A belt turns a robot's tool shaft through this 72-tooth wheel, which sits on a rotary nut. Take the nut's end face as z = 0, with z upward. Below it the nut is a Ø43.5 spigot, 12 mm long; its face has six M5 threads on Ø36, and a Ø20 shaft passes through. The belt is GT3, 3 mm pitch and 12 mm wide, running from z = −6.5 to +5.5. The motor's pulley has flanges that guide it, and the belt is slipped on from above. Screw heads below reach z = −8, and another pulley turns above z = 8. Torque peaks at 7 N m and speed at 500 rpm. Make 1,500 a year.

Space above and below is short, so the toothed rim hangs round the nut instead of standing on it. It runs from z = −7 to +6, covers the belt, and stays 1 mm off the screw heads below and 2 mm off the pulley above.

A 4 mm web lies on the nut's face, and the Ø43.5 bore under it centres the wheel on the spigot. Six M5 screws hold it; a Ø47 recess takes their heads. Low button heads, 2.75 mm high, end at z = 6.75 and still clear the upper pulley. The web's Ø21 hole passes the shaft.

At the 34.4 mm pitch radius, 7 N m is 204 N of belt pull, which aluminium teeth carry. I turn the wheel from toothed 6061-T6 bar, drill it and anodise it against wear. The motor pulley guides the belt, so I leave flanges off and chamfer the upper edge to lead the belt on.

CAD program (CadQuery, mm):

```python
"""Roll pulley."""

import math
import cadquery as cq

CLEAR = {3: 3.4, 4: 4.5, 5: 5.5, 6: 6.6, 8: 9}
LEAD_IN = 0.5


def polar(r, degrees):
    return (r * math.cos(math.radians(degrees)), r * math.sin(math.radians(degrees)))


SPIGOT_D = 43.5
# The skirt hangs down from the nut's face, which is z = 0 in this program.
circle, teeth, skirt, recess = 36, 72, 7, 47
BELT_PITCH = 3
CORD_LINE = 0.38
GROOVE = [((0, 1.14), (0.77, 0.64), 0.85), ((0.77, 0.64), (0.9, 0.22), 1.52), ((0.9, 0.22), (1.14, 0), -0.25)]  # half of the belt maker's groove: arcs from, to (across, deep), radius
WEB_T, PULLEY_H, PULLEY_BORE = 4, 13, 21  # nut pulleys


def tip_radius(teeth):
    return teeth * BELT_PITCH / (2 * math.pi) - CORD_LINE


def toothed(teeth, z=0):
    """The section of a GT3 pulley: round grooves, and rounded tips."""
    tip, mouth = tip_radius(teeth), GROOVE[-1][1][0]
    edge = math.degrees(math.asin(mouth / tip))
    pitch = 360 / teeth

    def place(point, side, degrees):
        across, deep = point
        x, y = polar(tip, edge)[0] - deep, side * across
        return polar(math.hypot(x, y), degrees + math.degrees(math.atan2(y, x)))

    section = cq.Workplane("XY", origin=(0, 0, z)).moveTo(*polar(tip, pitch / 2 - edge))
    for k in range(teeth):
        middle = (k + 0.5) * pitch
        for inner, _, radius in reversed(GROOVE):
            section = section.radiusArc(place(inner, -1, middle), radius)
        for _, outer, radius in GROOVE:
            section = section.radiusArc(place(outer, 1, middle), radius)
        section = section.threePointArc(polar(tip, middle + pitch / 2), polar(tip, middle + pitch - edge))
    return section.close()


tip, end = tip_radius(teeth), PULLEY_H - skirt
profile = [
    (SPIGOT_D / 2 + LEAD_IN, -skirt),
    (tip + LEAD_IN, -skirt),
    (tip + LEAD_IN, end - 2 * LEAD_IN),
    (tip - LEAD_IN, end),
    (recess / 2, end),
    (recess / 2, WEB_T),
    (PULLEY_BORE / 2, WEB_T),
    (PULLEY_BORE / 2, 0),
    (SPIGOT_D / 2, 0),
    (SPIGOT_D / 2, -skirt + LEAD_IN),
]

result = (
    cq.Workplane("XZ")
    .polyline(profile)
    .close()
    .revolve(360, (0, 0, 0), (0, 1, 0))
    .intersect(toothed(teeth, -skirt).extrude(PULLEY_H))
    .copyWorkplane(cq.Workplane("XY", origin=(0, 0, WEB_T)))
    .polarArray(circle / 2, 0, 360, 6)
    .hole(CLEAR[5])
)
```
